- Floor of an air tower; it guides and supports the filter clamp.
- Datum: tower axis on the frame plate's top; front is -y.
- Frame plate: 240 mm hole; M5 threads at (±120, ±120).
- Neck below: inner radius 192, top at 24. Tower shells outside: inner radius 228.7, feet just above 40.
- Clamp seat: turns 60° on three 20° shoes at radius 125, and must rise 12 mm to bring the shoes to height 46. It must stay there. Its lever is 24 wide, at radius 182, and swings across the back from 150° to 210° as the seat rises (angles run from the front toward +x). A ring under its middle, of inner radius 30.1, centres it; raised, the ring reaches down to height 41.
- Lift plate: travels from height 51 to 63 without turning; 13.8 mm holes at (±90, -129).
- Passing through: 20 mm square posts at (±165, ±55), couplers 14 × 20 at (167, ±20).
- Screws below must stay reachable: the tower joint's six M6 at radius 180, at ±30°, ±90° and ±150°, and the shoulder covers' eight M4 at radius 181, at ±15°, ±57°, ±123° and ±165°.
- Brackets on top, front and back: each is held by one 3.9 mm plastics screw at (0, ±184). Shell bosses up to 11 mm across reach in to them at height 48, over the lip.
- Load: 2.2 kg filter, plus seals at an assumed 50 kPa on 6,300 mm², 315 N.
- 1,000 a year.

So many functions on one floor suit a single ABS moulding with 3 mm walls.

Three ramps at radius 125 rise 12 mm in 60°. Their slope is 72 / (2π × 125) = 0.09, so ordinary friction between plastics holds the clamp without a latch. Two upright ribs stop the lever at each end of its turn. The seal load would bend a flat floor, so a ring rib under the ramps stands on the frame plate, just outside its hole, and carries the load straight down.

Two hollow pins, 14 mm at the root and 49 high, keep the lift plate from turning. They taper by 0.6° for the mould and still guide the plate at the top of its travel.

Four wells reach down to the frame plate, so the M5 screws clamp plastic that rests on metal. The rim turns up to the shells, and a lip inside centres their feet. Holes of 13 and 10 mm let a key reach the screws below.

The part in FreeCAD (millimetres):

```python
"""Filter tray. The frame plate's top, the brief's datum, lies at z = 342 here."""

import math

import FreeCAD as App
import Part
from FreeCAD import Vector

ORIGIN = Vector(0, 0, 0)
UP = Vector(0, 0, 1)
RIGHT = Vector(1, 0, 0)


def polar(r, angle):
    """A place in plan; the angle runs from the front toward +x."""
    return r * math.sin(math.radians(angle)), -r * math.cos(math.radians(angle))


def pair(*places):
    return [(side * x, y) for x, y in places for side in (1, -1)]


def four(x, y):
    return pair((x, -y), (x, y))


def turned(places):
    return [(-x, -y) for x, y in places]


def slope(angle):
    return math.tan(math.radians(angle))


WALL = 3
DRAFT = 1
FAR = 300
M5 = 5.5
PILOT_39 = 3.1
NECK_R = 195
TRAY_Z = 366
TRAY_R = 218
TRAY_RIM = 382
BODY_R = 232
BODY_TAPER = 3
BODY_WALL = 3.6
INTAKE_Z = 390
FLOOR_Z = 338
FLOOR_T = 4
FLOOR_TOP = FLOOR_Z + FLOOR_T
UPPER_PILLARS = [polar(180, 30 + 60 * k) for k in range(6)]  # tower joint: six M6 on a 360 circle
COVER_TABS = [polar(181, a) for a in (15, 57, 123, 165)]
COUPLERS = [(167, 20), (167, -20)]
COUPLER_SIZE = (14, 20)
POST = 20
LOWER_POSTS = four(165, 55)
TRAY_WELLS, TRAY_TOP = four(120, 120), TRAY_Z + WALL
FILTER_R = 150
LIFT_PIN_D = 14
LIFT_PINS = pair(polar(FILTER_R + LIFT_PIN_D / 2, 35))
LEVER_ANGLE, LEVER_R, LEVER_W = -150, 182, 24
RAMP_R, RAMP_W, RAMP_TOP, RAMP_LEAD, RAMP_ARC, SHOE_ARC, SPIGOT_R = 125, 2.4, 388, 72, 80, 20, 30
ANGLE_FOOT = 30
SILL_Y = 214
SILL_SCREWS = [(0, SILL_Y - ANGLE_FOOT), (0, ANGLE_FOOT - SILL_Y)]


def body_r(z):
    return BODY_R - (z - INTAKE_Z) * slope(BODY_TAPER)


def outline(points):
    """A closed face in XY through points; a third number rounds that corner."""
    corners = []
    for k, point in enumerate(points):
        p = Vector(point[0], point[1], 0)
        if len(point) < 3 or point[2] <= 0:
            corners.append([p])
            continue
        before, after = points[k - 1], points[(k + 1) % len(points)]
        a = (Vector(before[0], before[1], 0) - p).normalize()
        b = (Vector(after[0], after[1], 0) - p).normalize()
        half = math.acos(a.dot(b)) / 2
        reach = point[2] / math.tan(half)
        middle = (a + b).normalize() * (point[2] / math.sin(half) - point[2])
        corners.append([p + a * reach, p + middle, p + b * reach])
    edges = []
    for corner, following in zip(corners, corners[1:] + corners[:1]):
        if len(corner) == 3:
            edges.append(Part.Arc(*corner).toShape())
        edges.append(Part.makeLine(corner[-1], following[0]))
    return Part.Face(Part.Wire(edges))


def rounded(w, h, r, z, at=(0, 0)):
    face = outline([(at[0] + i * w / 2, at[1] + j * h / 2, r) for i, j in ((-1, -1), (1, -1), (1, 1), (-1, 1))])
    return face.translated(Vector(0, 0, z))


def inset(line, by):
    """The line moved to its left; its ends keep their heights."""
    points = [Vector(p[0], p[1], 0) for p in line]
    ways = [(b - a).normalize() for a, b in zip(points, points[1:])]
    moved = []
    for k, p in enumerate(points):
        a, b = ways[max(k - 1, 0)], ways[min(k, len(ways) - 1)]
        q = p + Vector(-a.y - b.y, a.x + b.x, 0) * (by / (1 + a.dot(b)))
        if k in (0, len(ways)) and abs(a.y) > 0.5:
            q = q + a * ((p.y - q.y) / a.y)
        if len(line[k]) > 2:
            moved.append((q.x, q.y, line[k][2] - by * math.copysign(1, a.cross(b).z)))
        else:
            moved.append((q.x, q.y))
    return moved


def spin(points, angle=360):
    """Revolves a section of (radius, height) about z."""
    return outline(points).rotated(ORIGIN, RIGHT, 90).revolve(ORIGIN, UP, angle)


def spin_wall(line, wall=WALL):
    return spin([*line, *inset(line, wall)[::-1]])


def rib_ring(r, width, root, tip, angle=360):
    """A round rib with draft; width is at its root."""
    thin = width / 2 - abs(tip - root) * slope(0.6)
    return spin([(r - width / 2, root), (r + width / 2, root), (r + thin, tip), (r - thin, tip)], angle)


def pins(places, d, z, length, taper=0):
    """Round bosses or holes from a height; they narrow by the taper on their way."""
    way = Vector(0, 0, math.copysign(1, length))
    height = abs(length)
    if not taper:
        return [Part.makeCylinder(d / 2, height, Vector(x, y, z), way) for x, y in places]
    tip = d / 2 - height * slope(taper)
    return [Part.makeCone(d / 2, tip, height, Vector(x, y, z), way) for x, y in places]


def ramp(arc, root):
    """A curved rib whose top is the clamp seat's helix."""
    start, drop = -arc - 5, RAMP_LEAD / 360
    rib = rib_ring(RAMP_R, RAMP_W, root, RAMP_TOP + 1, arc).rotated(ORIGIN, UP, -arc)
    path = Part.makeHelix(RAMP_LEAD, (arc + 10) * drop, RAMP_R)
    section = Part.makePolygon([
        Vector(RAMP_R - 4, 0, 0),
        Vector(RAMP_R + 4, 0, 0),
        Vector(RAMP_R + 4, 0, 24),
        Vector(RAMP_R - 4, 0, 24),
        Vector(RAMP_R - 4, 0, 0),
    ])
    above = Part.Wire(path.Edges).makePipeShell([section], True, True)
    above.Placement = App.Placement(Vector(0, 0, RAMP_TOP + start * drop), App.Rotation(UP, start))
    return rib.cut(above)


TRAY_LINE, LIFT_PIN_H = ((0, TRAY_Z), (TRAY_R, TRAY_Z, 5), (body_r(TRAY_RIM), TRAY_RIM)), 49


def both(places):
    return places + turned(places)


lip, cam = body_r(TRAY_RIM + 3) - BODY_WALL - 0.3, ramp(RAMP_ARC, TRAY_TOP)

rim = spin([(lip - 1.8, TRAY_RIM - 4), (lip + 0.1, TRAY_RIM - 3), (lip, TRAY_RIM + 3), (lip - 1.6, TRAY_RIM + 3)])
rim = rim.cut(Part.makeBox(18, 2 * FAR, 5, Vector(-9, -FAR, TRAY_RIM)))

tray = spin_wall(TRAY_LINE)
solids = [
    rim,
    rib_ring(NECK_R - WALL - 1.9, 1.8, TRAY_Z, TRAY_Z - 3),
    rib_ring(RAMP_R, 2.2, TRAY_Z, FLOOR_TOP),  # stands the ramps on the frame plate
    rib_ring(SPIGOT_R - 1, 2, TRAY_TOP, RAMP_TOP),
]
voids = []

solids += pins(LIFT_PINS, LIFT_PIN_D, TRAY_TOP, LIFT_PIN_H, 0.6)  # they guide the lift plate, and the filter is pushed in against them
voids += pins(LIFT_PINS, LIFT_PIN_D - 4, TRAY_Z, WALL + LIFT_PIN_H, 0.6)
solids += [cam.rotated(ORIGIN, UP, angle) for angle in (0, 120, 240)]

for angle, side in ((LEVER_ANGLE, 1), (LEVER_ANGLE + SHOE_ARC - RAMP_ARC, -1)):  # lever stops
    at = (LEVER_R, side * (LEVER_W / 2 + 11.7))
    thinner = 2 * 19 * slope(0.6)
    foot = rounded(2.4, 24, 0, TRAY_TOP, at).OuterWire
    top = rounded(2.4 - thinner, 24 - thinner, 0, TRAY_TOP + 19, at).OuterWire
    solids.append(Part.makeLoft([foot, top], True, True).rotated(ORIGIN, UP, angle - 90))

solids += pins(TRAY_WELLS, 19, TRAY_Z, FLOOR_TOP - TRAY_Z, 2)
voids += pins(TRAY_WELLS, 14.5, TRAY_TOP, FLOOR_TOP - TRAY_Z, 2)
voids += pins(TRAY_WELLS, M5, FLOOR_TOP, WALL)
solids += pins(SILL_SCREWS, 8, TRAY_Z, -8, DRAFT)
voids += pins(SILL_SCREWS, PILOT_39, TRAY_TOP, -9)
voids += pins(UPPER_PILLARS, 13, TRAY_Z, WALL)  # the tower joint's screws come out through these
voids += pins(both(COVER_TABS), 10, TRAY_Z, WALL)  # and the shoulder covers' through these
voids += [rounded(POST + 1, POST + 1, 1, TRAY_Z, p).extrude(UP * WALL) for p in LOWER_POSTS]
voids += [rounded(COUPLER_SIZE[0] + 2, COUPLER_SIZE[1] + 2, 1, TRAY_Z, p).extrude(UP * WALL) for p in COUPLERS]

result = tray.multiFuse(solids).removeSplitter().cut(voids).removeSplitter()
Part.show(result)
```
